Leads for a drone's nose electronics run inside its hollow side beams, next to a spray hose. A bulkhead in each beam keeps a leak away from the nose.

- The beam's inside is 21 × 60 mm with 1 mm corners. Datum: the beam's outer face at mid-height; the cavity spans 5 to 26 mm inward and −29 to 31 mm in height.
- About 17 mm of length is free between a slot and the nearest screw heads.
- Leads pass at (inward, height): 9 mm at (16, −20); 7 mm at (20, 0) and (20, 10); 6 mm at (11, 10), but 5 mm in the right beam; 3.5 mm at (11, −9); 2.5 mm at (11, −2) and (15, 22).
- The right beam is the left one's mirror image.
- It must stay put in vibration without screws.
- 800 a year.

There is no way to reach a screw in here, so the seal holds itself by being too big. It is cut 1.5 mm larger than the cavity on every side, 24 × 63 mm with 2.5 mm corners, and pushed in from the beam's end. Closed-cell foam takes that squeeze and doesn't draw liquid through.

A thickness of 5 mm fits easily into the 17 mm available and is still thin enough to push along the beam.

Seven holes match the leads' own diameters and hold each in its lane. Because the piece is flat, turning it over makes the mirror image, so one pattern serves both beams. The price is the 6 mm hole, which leaves half a millimetre all round the 5 mm lead in the right beam. That hole sits above mid-height, away from liquid on the floor, but a spray hose leaks under pressure and can wet the seal at any height, so as drawn the gap can let drops through to the nose. The 5 mm lead therefore needs a heat-shrink sleeve with a 0.5 mm wall where it passes the foam, which brings it to 6 mm and fills the hole.

The laser cuts outline and holes together, so no die is needed.

CAD program (build123d, mm):

```python
"""Nose cable seal. A bulkhead in each beam, between the wet hose's part and the nose's window."""

from build123d import *

FRONT = -1
REAR = 1
BEAM_W = 30
BEAM_H = 70
WALL_OUT, WALL_IN, WALL_TOP, WALL_FOOT = 5, 4, 4, 6
SEAL_T = 5
SEAL_BITE = 1.5
LEAD_D = {"tie": 9, "plus": 7, "minus": 7, "link": 6, "front atomizer": 5.5, "rear atomizer": 5.5, "signal": 3.5, "sensor": 2.5, "antenna": 2.5}
SEAL_LANES = {
    FRONT: {"tie": (16, -20), "plus": (20, 0), "minus": (20, 10), "link": (11, 10), "signal": (11, -9), "sensor": (11, -2), "antenna": (15, 22)},
    REAR: {"tie": (11, -10), "plus": (11, 1), "minus": (11, 11), "link": (21.5, -11), "rear atomizer": (21.5, -1.5), "front atomizer": (21.5, 8), "sensor": (12, 19), "signal": (14, 25)},
}
UP = (0, 0, 1)
ON_FLOOR = (Align.CENTER, Align.CENTER, Align.MIN)


def rod(at, along, d, length, mode=Mode.ADD):
    """A cylinder from a point, in the piece that is being built."""
    with Locations(Plane(at, z_dir=along)):
        Cylinder(d / 2, length, align=ON_FLOOR, mode=mode)


def outline(corners, plane=Plane.XY):
    """A face through corners (x, y) or (x, y, radius)."""
    with BuildSketch() as sketch:
        with BuildLine():
            FilletPolyline(*[c[:2] for c in corners], radius=[c[2] if len(c) > 2 else 0 for c in corners], close=True) if any(len(c) > 2 for c in corners) else Polyline(*corners, close=True)
        make_face()
    face = sketch.sketch.face()
    return plane * (face if face.normal_at().Z > 0 else -face)


BEAM_VOID = [(y, z, 1) for y, z in ((WALL_OUT, WALL_FOOT - BEAM_H / 2), (BEAM_W - WALL_IN, WALL_FOOT - BEAM_H / 2), (BEAM_W - WALL_IN, BEAM_H / 2 - WALL_TOP), (WALL_OUT, BEAM_H / 2 - WALL_TOP))]


def lead_holes(end):
    return [(*at, LEAD_D[lead]) for lead, at in SEAL_LANES[end].items()]


corners = [(y + SEAL_BITE * (1 if y > BEAM_W / 2 else -1), z + SEAL_BITE * (1 if z > 0 else -1), r + SEAL_BITE) for y, z, r in BEAM_VOID]
holes = lead_holes(FRONT)
thickness = SEAL_T

with BuildPart() as seal:
    extrude(outline(corners), thickness)
    for x, y, d in holes:
        rod((x, y, 0), UP, d, thickness, Mode.SUBTRACT)

result = seal.part
```
